- The joint between a gantry post and its beam must come apart for transport. This plate forms each half of it: one on the post's top, one under the beam.
- Datum: post axis, x along the beam.
- Post: 160 mm square tube, centred. Beam: 180 mm wide tube, centred on the same axis.
- Stiffening webs 10 mm thick stand at 58 mm either side of the axis and reach 68 mm out from the tubes' faces: on all four sides of the post, and on the beam's front and back.
- Load on a joint: 6.5 kN down, 2.4 kN m along the beam in a hard stop, 1.4 kN m of twist about the beam.
- The closed post must be able to vent while it is welded.
- 80 plates a year, indoors.

Two plates face each other at every joint, so I make one plate that serves as both halves. It is laser-cut from 25 mm S235.

The webs on the beam end 158 mm from the axis. A depth of 330 mm leaves 7 mm beyond them for the weld. Along the beam the post's webs end at 148 mm, and 320 mm leaves 12 mm.

Eight 17.5 mm holes take M16 bolts in two rows, 130 mm either side of the axis. That is 40 mm clear of the beam's face, enough for a 24 mm head. Within each row they sit at 22 and 120 mm, so the webs at 58 mm pass between them. The 2.4 kN m stop then pulls at the most loaded bolt with just under 5 kN.

All four plates are drilled in one jig, because holes that differ by two millimetres would not let the bolts through. A 30 mm hole in the middle vents the post. The edges are broken by 0.5 mm.

The model, in build123d:

```python
"""Cap plate."""

from build123d import *

UP = (0, 0, 1)
FRONT = (0, -1, 0)
BACK = (0, 1, 0)
RIGHT = (1, 0, 0)
LEFT = (-1, 0, 0)
HANGING = (Align.CENTER, Align.CENTER, Align.MAX)


def both(size, middle=0):
    return middle - size, middle + size


def grid(xs, ys, z):
    return [(x, y, z) for x in xs for y in ys]


CLEAR = {4: 4.5, 5: 5.5, 6: 6.6, 8: 9, 10: 11, 12: 13.5, 16: 17.5}
EDGE_BREAK = 0.5
VENT_D = 30
CAP_W = 320
CAP_D = 330
CAP_T = 25
CAP_HOLES = grid(both(120) + both(22), both(130), CAP_T)


def at(x, y, z, facing=UP, turn=0):
    """A place whose z points along facing."""
    across = {BACK: LEFT, RIGHT: BACK, LEFT: FRONT}.get(facing, RIGHT)
    return Location(Plane((x, y, z), across, facing)) * Rot(0, 0, turn)


def on(places, points, facing=UP):
    """The points of a piece, on each of its copies."""
    return [place * at(*point, facing) for place in places for point in points]


def drilled(points, d, depth, facing=UP):
    with Locations(*on([Location()], points, facing)):
        Cylinder(d / 2, depth, align=HANGING, mode=Mode.SUBTRACT)


def flat_edges(part):
    """The edges of a plate's top and underside."""
    return part.faces().filter_by(Plane.XY).edges()


with BuildPart() as part:
    with BuildSketch():
        RectangleRounded(CAP_W, CAP_D, 8)
    extrude(amount=CAP_T)
    chamfer(flat_edges(part), EDGE_BREAK)
    Hole(VENT_D / 2)
    drilled(CAP_HOLES, CLEAR[16], CAP_T)

result = part.part
```
